An operator turns each of a work table's two ball screws by a knob like this, with up to 0.5 N m and often in gloves. The screw's end is 10 mm in diameter and 26 mm long, with a flat 4.5 mm from its axis, and begins at a shoulder that stands 8 mm outside the table's skirt on one slide and 30 mm on the other. Near one end of its travel, the slide with the 8 mm shoulder carries its knob over a flat plate, whose top lies 29 mm below the screw's axis. One of the two knobs also carries a revolving handle with a 10 mm foot and an M5 stud 10 mm long; the yearly need is 400.

Fingers need room behind the rim. On the closer slide the shoulder gives only 8 mm, so a 12 mm hub sets the rim 20 mm off the skirt.

The rim is 54 mm across and 16 mm thick. At its 27 mm radius, 0.5 N m takes 19 N, an easy pull for fingertips. That radius passes 2 mm above the plate, so the rim must not grow, and over the plate fingers have to turn it by its top and sides. Both rim edges have 1.5 mm chamfers.

The 10 mm bore runs through. An M5 set screw in the 26 mm hub presses on the screw's flat, so the knob cannot slip round. The handle's M5 thread lies 18 mm from the axis, which keeps its foot 4 mm inside the rim. Both knobs have it, so there is one part to stock.

Aluminium turns quickly from bar and needs no paint.

The model, in build123d:

```python
"""Hand knob."""

from build123d import *

LEAD_IN = 0.5
KNOB_D = 54
KNOB_T = 16
KNOB_HUB_D = 26
KNOB_HUB = 12
KNOB_BORE = 10
CRANK_R = 18
UP = (0, 0, 1)
LEFT = (0, 1, 0)
BELOW = (Align.CENTER, Align.CENTER, Align.MAX)
CUT = Mode.SUBTRACT


def wall(origin, normal):
    """The frame of an upright or sloping face: x across, y up, z outward."""
    return Location(Plane(origin, Vector(UP).cross(Vector(normal)), normal))


def bore(places, d, depth):
    with Locations(*places):
        Cylinder(d / 2, depth, align=BELOW, mode=CUT)


def turned(*corners):
    """A solid about z through corners (diameter, z) or (diameter, z, chamfer)."""
    with BuildSketch(Plane.XZ) as section:
        Polygon(*[(corner[0] / 2, corner[1]) for corner in corners], align=None)
        for d, z, size in (corner for corner in corners if len(corner) == 3):
            chamfer(section.vertices().sort_by_distance((d / 2, z))[0], size)
    revolve(section.sketch, Axis.Z)


top = KNOB_HUB + KNOB_T
with BuildPart() as knob:
    turned((KNOB_BORE, 0, LEAD_IN), (KNOB_HUB_D, 0, LEAD_IN), (KNOB_HUB_D, KNOB_HUB), (KNOB_D, KNOB_HUB, 1.5), (KNOB_D, top, 1.5), (KNOB_BORE, top, LEAD_IN))
    bore([wall((0, KNOB_HUB_D / 2, KNOB_HUB / 2), LEFT)], 5, KNOB_HUB_D / 2)
    bore([(0, CRANK_R, top)], 5, KNOB_T)

result = knob.part
```
